- Keeps a toothed belt from running off the open end of a small pulley.
- Datum: the end face of the pulley's teeth. Tooth tips are 30.7 mm across, and the belt's back runs at 34.1 mm.
- Beyond the teeth the pulley has a 26 mm seat, 1 mm long, then a thin lip that is spread to 27 mm across once the flange is on.
- A fixed wall stands 2 mm beyond the tooth ends.
- Only light side rubbing from the belt, at up to 6,000 rpm.
- Five in each robot arm, so 1,000 a year.

A plain flat ring does this job, so it is laser cut from 1 mm aluminium sheet. The thickness fills the seat exactly, so the spread lip clamps it against the tooth ends and leaves 0.6 mm to the fixed wall.

The outside is 35.7 mm, which stands 0.8 mm above the belt's back all round. The bore is 26.16 mm: it drops over the seat without pressing, even with a laser-cut edge, and the 27 mm lip still overlaps it by 0.42 mm a side. 5052-H32 is the sheet grade. Tumbling takes off the burr that would otherwise cut the belt's edge, and the ring is then anodised.

CAD program (FreeCAD, mm):

```python
"""Pulley flange."""

import math

import FreeCAD as App
import Part
from FreeCAD import Vector

WIDE_PLAY = 0.16
BELT_PITCH = 5
PITCH_LINE = 0.57
RIM_SEAT = 26
RIM_THICK = 1
SMALL_PULLEY_TEETH = 20


def tip_radius(teeth):
    return round(teeth * BELT_PITCH / math.tau - PITCH_LINE, 2)


def pulley_flange():
    disc = Part.makeCylinder(tip_radius(SMALL_PULLEY_TEETH) + 2.5, RIM_THICK)
    seat = Part.makeCylinder((RIM_SEAT + WIDE_PLAY) / 2, RIM_THICK + 2, Vector(0, 0, -1))
    return disc.cut(seat)


result = pulley_flange()
Part.show(result)
```
